Clip-on tools for a forearm-worn grabber plug onto this part, which is held in the front end of its plastic pipe. The pipe is 33.4 mm outside and bored to 27.2 mm. It has a 3.4 mm hole for an M3 screw 13 mm from its end, and the bore is free for 63 mm. The tools need a plug 25.6 mm across and about 26 mm long. At its tip it has two opposite lugs, 6.5 mm wide, 5 mm long and 1.6 mm proud. Seen from the tip, one of them stands 83 degrees clockwise from the screw. A tool weighs up to 0.25 kg, with its weight perhaps 100 mm out, and is twisted on and off by hand. The part gets kitchen splashes and must come off for repair with a screwdriver. Thirty a year.

Lugs on a round plug suit a print, and at 30 a year a mould wouldn't pay. I use PETG, which stands wiping and splashes.

The part is a hollow round shape with a 5 mm flange, flush with the pipe at 33.4 mm, between plug and spigot. The spigot is 26.9 mm for 0.3 mm of play, and 21 mm long, so the screw at 13 mm sits well inside it. The bore of 17.6 mm leaves a spigot wall of 4.65 mm, enough for a 4 mm threaded insert.

It prints standing on its nose. Supports hold up the flange there, and the spigot and its shoulder come out clean. Bending then pulls across the layers, but 2.5 N at 100 mm is only 250 N mm, or 0.2 MPa in the hollow plug.

CAD program (FreeCAD, mm):

```python
"""Cap."""

import FreeCAD as App
import Part
from FreeCAD import Vector

INSERT_D = 4
PLAY = 0.3
LEAD_IN = 0.4
PIPE_D = 33.4
PIPE_R = PIPE_D / 2
SEAT_D = 27.2
CAP_FLANGE, CAP_NOSE_D, CAP_NOSE_L = 5, 25.6, 26
CAP_SPIGOT_D, CAP_SPIGOT_L, CAP_BORE = SEAT_D - PLAY, 21, 17.6
CAP_LUG_L, CAP_LUG_W, CAP_LUG_H, CAP_LUG_ANGLE = 5, 6.5, 1.6, 83
CAP_SCREW = 13  # from the end of the pipe

ORIGIN, X_AXIS = Vector(0, 0, 0), Vector(1, 0, 0)

nose, spigot, inner, front = CAP_NOSE_D / 2, CAP_SPIGOT_D / 2, CAP_BORE / 2, -CAP_FLANGE - CAP_NOSE_L
points = [(front, inner), (CAP_SPIGOT_L, inner), (CAP_SPIGOT_L, spigot - 1), (CAP_SPIGOT_L - 1, spigot), (0, spigot), (0, PIPE_R),
          (0.8 - CAP_FLANGE, PIPE_R), (-CAP_FLANGE, PIPE_R - 0.8), (-CAP_FLANGE, nose), (front + LEAD_IN, nose), (front, nose - LEAD_IN)]
profile = Part.makePolygon([Vector(x, y, 0) for x, y in points + points[:1]])
cap = Part.Face(profile).revolve(ORIGIN, X_AXIS, 360)

# bayonet lugs
lug = Part.makeBox(CAP_LUG_L, 2 * CAP_LUG_H, CAP_LUG_W, Vector(front, nose - CAP_LUG_H, -CAP_LUG_W / 2))
lug = lug.makeFillet(0.6, [e for e in lug.Edges if e.BoundBox.XLength > CAP_LUG_L / 2])
lugs = [lug.rotated(ORIGIN, X_AXIS, 90 + CAP_LUG_ANGLE + turn) for turn in (0, 180)]
cap = cap.multiFuse(lugs).removeSplitter()

screw_hole = Part.makeCylinder(INSERT_D / 2, PIPE_R, Vector(CAP_SCREW, 0, 0))
cap = cap.cut(screw_hole)

result = cap
Part.show(result)
```
